Please design the clamp that stops cable twist at a robot's shoulder from travelling on down the arm. It grips a loose bundle of thin leads, 11 mm across in all, against a flat aluminium face.

Datum: the bundle's centre line on that face. Two M3 threads, 7 mm deep, lie 11.5 mm to each side. A plastic cover leaves 14.8 mm of height above the face.

The leads must be held without sharp pressure, since they flex just beyond the clamp for the robot's whole life. It comes off whenever a lead is changed. Dry air, room temperature, 200 a year.

The clamp is an arch with two feet. The arch has the bundle's own radius, 5.5 mm, but its crown is only 10.7 mm above the face. Screwing the feet down therefore squeezes the bundle by 0.3 mm. That alone does not hold a loose bundle: the arch's sides run straight down to the face, so the opening has 105 mm² for a bundle of 95 mm², and the leads can spread into the lower corners and pass the twist on. Soft silicone tape that fuses to itself, 0.5 mm thick and 12 mm wide, is therefore wound round the bundle under the saddle. One loose turn is not enough, as part of the bundle's 95 mm² is air: the tape is pulled tight, so that it closes the gaps between the leads, and wound on until the bundle is 12 mm across. That is 113 mm² with little air left in it, which the opening has to squeeze wherever the leads move. The tape is slit and renewed when a lead is changed. The model below is the saddle alone, as the tape is wound on at assembly.

The arch wall is 2 mm, so the top stands at 12.7 mm and clears the cover by 2.1 mm. The feet are 4 mm thick with 3.4 mm holes, 23 mm apart. An M3 × 10 screw then has 6 mm in the thread. The saddle is 8 mm long, which spreads the grip along the leads. Square edges at the ends of its bore would press into the leads just where they flex, so both ends are rounded to a 1 mm radius. That leaves 1 mm of the 2 mm wall at the end faces, and 6 mm of full bore between them.

I print it in PA12. The nylon is kinder to the leads than a metal strap, and 200 small pieces a year do not pay for a mould.

The part in FreeCAD (millimetres):

```python
"""Cable saddle. Its arch is a little lower than the bundle, so its screws press the leads onto the arm.
The bundle is first wound with soft silicone tape to 12 mm across, which fills the arch."""

import FreeCAD as App
import Part
from FreeCAD import Vector

CLEAR = {3: 3.4, 4: 4.5, 5: 5.5, 6: 6.6, 8: 9}


def both(v, about=0):
    return about - v, about + v


POWER_D = 3
ENCODER_D = 2.8
LOOM_D = {1: 12.8, 2: 11, 3: 10, 4: 8.7, 5: 7, 6: POWER_D + ENCODER_D + 0.2}  # the bundle in J1 to J4, the four leads in the forearm, and the two in the wrist
SADDLE_HALF = 11.5

SADDLE_FOOT, SADDLE_WALL, SADDLE_GRIP, SADDLE_ROUND = 4, 2, 0.3, 1


def arch(r, start, end, bottom=0):
    """A round-topped arch of radius r, extruded along x from start to end."""
    z = LOOM_D[2] / 2 - SADDLE_GRIP
    a, b = Vector(start, -r, bottom), Vector(start, r, bottom)
    c, d = Vector(start, r, z), Vector(start, -r, z)
    edges = [
        Part.LineSegment(a, b).toShape(),
        Part.LineSegment(b, c).toShape(),
        Part.Arc(c, Vector(start, 0, z + r), d).toShape(),
        Part.LineSegment(d, a).toShape(),
    ]
    return Part.Face(Part.Wire(edges)).extrude(Vector(end - start, 0, 0))


foot_half = SADDLE_HALF + 3.5
saddle = Part.makeBox(8, 2 * foot_half, SADDLE_FOOT, Vector(-4, -foot_half, 0))
saddle = saddle.fuse(arch(LOOM_D[2] / 2 + SADDLE_WALL, -4, 4)).removeSplitter()
saddle = saddle.cut(arch(LOOM_D[2] / 2, -5, 5, bottom=-10)).removeSplitter()

mouths = [e for e in saddle.Edges if abs(e.CenterOfMass.x) > 3.9 and all(abs(v.Y) < LOOM_D[2] / 2 + 0.1 for v in e.Vertexes)]
saddle = saddle.makeFillet(SADDLE_ROUND, mouths)  # both ends of the bore, where the leads flex

for y in both(SADDLE_HALF):
    saddle = saddle.cut(Part.makeCylinder(CLEAR[3] / 2, SADDLE_FOOT + 2, Vector(0, y, -1)))

result = saddle
Part.show(result)
```
